A rover that drives in abrasive dust has its charge socket sunk in the top of its aluminium deck. The socket needs a cover that people take off by hand before each charge.

From the deck's top face downward, the opening has:

- a smooth 15 mm bore, 2 mm deep;
- an M14 x 1 thread from 2 to 7 mm;
- the socket's lip at 6.5 mm, which must not be touched.

The cover must keep fine dust out of thread and socket, turn with about 0.1 N m from bare fingers, and lose no loose parts when it is off. Five are needed a year.

Fingers, grit and frequent use decide this piece. I turn it from stainless 303, which keeps a crisp knurl and resists wear by dust.

The head is 18 mm across and 3 mm high, with a straight knurl. At 0.1 N m the fingers push with 0.1 / 0.009 = 11 N at its rim.

Under the head a 12.4 mm neck, 2 mm long, carries a 12 x 1.5 mm O-ring. The ring is stretched 3 percent, and the wider thread below keeps it on the cap. In the 15 mm bore it has 1.3 mm of room, a squeeze of 13 percent. It seals radially, so the cap need not be tightened hard, and it sits above the thread, which stays clean.

The M14 x 1 thread runs from 2 to 5.5 mm, three and a half turns, with a chamfer to start it. Its end stays 1 mm clear of the socket's lip.

The part in CadQuery (millimetres):

```python
"""Port cap. Keeps dust out of the charge socket. Its soft O-ring seals radially and stays on the neck; 0.1 N m at the knurl turns it. z = 0 bears on the deck."""

import cadquery as cq

LEAD_IN = 0.3
DISC_D = 18
DISC_H = 3
KNURLS, KNURL_DEEP = 56, 0.3  # straight knurl of pitch 1 on the port cap's rim
PORT_D = 14
PORT_STUB = 5.5
PORT_NECK = 12.4
PORT_RELIEF = 2


def half_section(points):
    """The face that a turned piece is revolved from; points are diameter and z."""
    return cq.Workplane("XZ").polyline([(d / 2, z) for d, z in points]).close()


cap = (
    half_section([(0, DISC_H), (DISC_D, DISC_H), (DISC_D, 0), (PORT_NECK, 0), (PORT_NECK, -PORT_RELIEF), (PORT_D, -PORT_RELIEF), (PORT_D, -PORT_STUB), (0, -PORT_STUB)])
    .revolve(360, (0, 0), (0, 1))
    .faces(">Z").edges("%CIRCLE").chamfer(LEAD_IN)
    .faces("<Z").edges("%CIRCLE").chamfer(2 * LEAD_IN)
)
knurl = (
    cq.Workplane("XY")
    .polarArray(DISC_D / 2, 0, 360, KNURLS)
    .polygon(4, 2 * KNURL_DEEP)
    .extrude(DISC_H)
)

result = cap.cut(knurl)
```
